A bench centrifuge slides when people press its lid release, so it needs at least 400 g more, low down. The same part takes the mains earth. Origin: spin axis at table level, front −y.

It lies on a plastic floor at z = 8.3 and is held from below by M4 screws that stand 4 mm out of the floor at (0, −55), (−52, 12) and (48, 12). The earth tag's M4 screw comes from above at (−12, 45), and a cable clip's at (38, 52). Two supply posts, 6.5 mm across, rise at (28.25, ±34.95). The supply's underside is at z = 18.5; stay 5 mm below it. The motor, 35.8 mm across, hangs on the axis with its terminals down to z = 9.7, and swings by 2 mm. Cooling air comes up round it. Room ends at 75 mm radius. 10,000 a year.

Weight in a flat space calls for steel, and a disc is a simple shape to blank. At 73 mm radius and 4 mm thick, with a 46 mm opening, it weighs π(73² − 23²) × 4 × 0.00785 ≈ 470 g, less a few grams for the small holes.

The thickness matches the screws, which end flush with the top and get more than five turns of M4 thread in the plate itself, so no nuts are needed. It also leaves 6.2 mm under the supply.

The motor's terminals hang lower than the plate's top, so the central opening is 5 mm wider than the motor all round. That covers the swing and passes the cooling air. Two 8.5 mm holes clear the supply's posts.

Press tools pierce and blank the disc in one stroke. The five thread holes are then drilled and tapped in a jig, and zinc plating keeps the earth contact from rusting.

CAD program (build123d, mm):

```python
"""Chassis plate, drawn with its underside at z = 0, which lies 8.3 above the table."""

from build123d import *

BOSS_D = 6.5
CHASSIS_R, CHASSIS_T, CHASSIS_HOLE = 73, 4, 46  # ballast and earth plate
CHASSIS_SCREWS = [(0, -55), (-52, 12), (48, 12)]
EARTH = (-12, 45)
CLIP = (38, 52)
SUPPLY_X = 50.5
SUPPLY_PITCH = (44.5, 69.9)
SUPPLY_SCREWS = [Pos(SUPPLY_X, 0) * p for p in GridLocations(*SUPPLY_PITCH, 2, 2)]
CHASSIS_TAPS = [*CHASSIS_SCREWS, EARTH, CLIP]
CHASSIS_HOLES = [((0, 0), CHASSIS_HOLE)] + [(tuple(p.position)[:2], BOSS_D + 2) for p in SUPPLY_SCREWS if p.position.X < SUPPLY_X]

with BuildPart() as plate:
    with BuildSketch():
        Circle(CHASSIS_R)
        for at, d in CHASSIS_HOLES + [(p, 4) for p in CHASSIS_TAPS]:
            with Locations(at):
                Circle(d / 2, mode=Mode.SUBTRACT)
    extrude(amount=CHASSIS_T)

result = plate.part
```
